Needed, 3,000 a year: the piece that joins a knee exerciser's thigh bar to its hip pivot, a shoulder screw with a 10 mm shoulder 40 mm long and a nut at its end. Measured from the pivot's axis, a fixed bearing 35.2 mm wide sits on the middle of the shoulder with 0.4 mm of play wanted at each side, the thigh bar, a 25 mm square steel tube, begins at 25 mm and points straight away, and a steel cam of 17 mm radius, with a neck that reaches out to 23 mm, has to be fixed inside, round the bearing. The bar swings through 90° and loads the pivot with up to 590 N in any direction square to it.

The bearing has to be straddled, so the piece is a U folded from 2 mm mild steel, which welds to the bar and the cam. Outside it is 40 mm wide, equal to the shoulder, so the nut tightens on the screw and doesn't squeeze the ears. Inside it is 36 mm, which leaves the 0.4 mm a side.

The back is 36 mm high and has 32 mm of flat between the bends, so there is room for a weld all round the 25 mm tube. Its inner face lies 23 mm from the pivot, 6 mm beyond the cam's round edge, and so meets the end of the cam's neck, which is welded to it.

The ears are rounded to 18 mm. Their 10.05 mm holes are reamed in line after folding, because bending alone would not align them. Bearing pressure is 590/(2 x 2 x 10) = 15 MPa.

The part in build123d (millimetres):

```python
"""Hip fork."""

import math
from build123d import *

TUBE = 30
FORK_T = 2
BEND_R = 2
HIP_FORK_W = 40
HIP_FORK_R = 18
HIP_WEB = 25


def polar(radius, degrees, about=(0, 0)):
    return (about[0] + radius * math.cos(math.radians(degrees)), about[1] + radius * math.sin(math.radians(degrees)))


def run(nodes, shift=0, closed=False):
    """Straights and arcs round nodes (x, y, radius), as a belt runs round pulleys: a positive radius turns left, 0 is a corner."""
    pairs = list(zip(nodes, nodes[1:] + nodes[:1] if closed else nodes[1:]))
    ways = [math.degrees(math.atan2(b[1] - a[1], b[0] - a[0]) - math.asin((b[2] - a[2]) / math.dist(a[:2], b[:2]))) for a, b in pairs]
    touch = lambda node, way: polar(node[2] - shift, way - 90, node)
    spans = []
    for k, ((a, b), way) in enumerate(zip(pairs, ways)):
        spans.append((touch(a, way), touch(b, way)))
        if b[2] and (closed or k < len(pairs) - 1):
            after = ways[(k + 1) % len(ways)]
            turn = (after - way) % math.copysign(360, b[2])
            spans.append((touch(b, way), touch(b, way + turn / 2), touch(b, after)))
    return spans


def face_of(spans):
    with BuildSketch() as sketch:
        with BuildLine():
            for span in spans:
                Line(*span) if len(span) == 2 else ThreePointArc(*span)
        make_face()
    return sketch.sketch


def outline(*nodes):
    """A closed outline, anticlockwise round its nodes."""
    return face_of(run(list(nodes), closed=True))


def strip(thick, *nodes):
    """The section of a bent strip whose middle line runs round the nodes."""
    left, right = run(list(nodes), thick / 2), run(list(nodes), -thick / 2)
    return face_of([*right, (right[-1][-1], left[-1][-1]), *[span[::-1] for span in left[::-1]], (left[0][0], right[0][0])])


def rounded(*points, closed=False):
    """Nodes for a line through points (x, y, radius of the corner there)."""
    nodes = []
    for k, (x, y, radius) in enumerate(points):
        if not radius:
            nodes.append((x, y, 0))
            continue
        before, after = points[k - 1], points[(k + 1) % len(points)]
        way = math.degrees(math.atan2(y - before[1], x - before[0]))
        turn = (math.degrees(math.atan2(after[1] - y, after[0] - x)) - way + 180) % 360 - 180
        radius = math.copysign(radius, turn)
        nodes.append((*polar(radius / math.cos(math.radians(turn / 2)), way + turn / 2 + 90, (x, y)), radius))
    return nodes


def channel(width, back, tips, thick, bend):
    """A U section, width across its outside in y, from its back to the tips of its legs in x."""
    y, x, r = (width - thick) / 2, back + math.copysign(thick / 2, tips - back), bend + thick / 2
    return strip(thick, *rounded((tips, y, 0), (x, y, r), (x, -y, r), (tips, -y, 0)))


PIVOT_HOLE = 10.05
width = HIP_FORK_W
back = HIP_WEB
tips = -HIP_FORK_R - 1
side_view = outline((HIP_WEB, -HIP_FORK_R, 0), (HIP_WEB, HIP_FORK_R, 0), (0, 0, HIP_FORK_R))
hole = PIVOT_HOLE

with BuildPart() as part:
    with BuildSketch():
        add(channel(width, back, tips, FORK_T, BEND_R))
    extrude(amount=2 * TUBE, both=True)
    with BuildSketch(Plane.XZ):
        add(side_view)
        Circle(hole / 2, mode=Mode.SUBTRACT)
    extrude(amount=width, both=True, mode=Mode.INTERSECT)

result = part.part
```
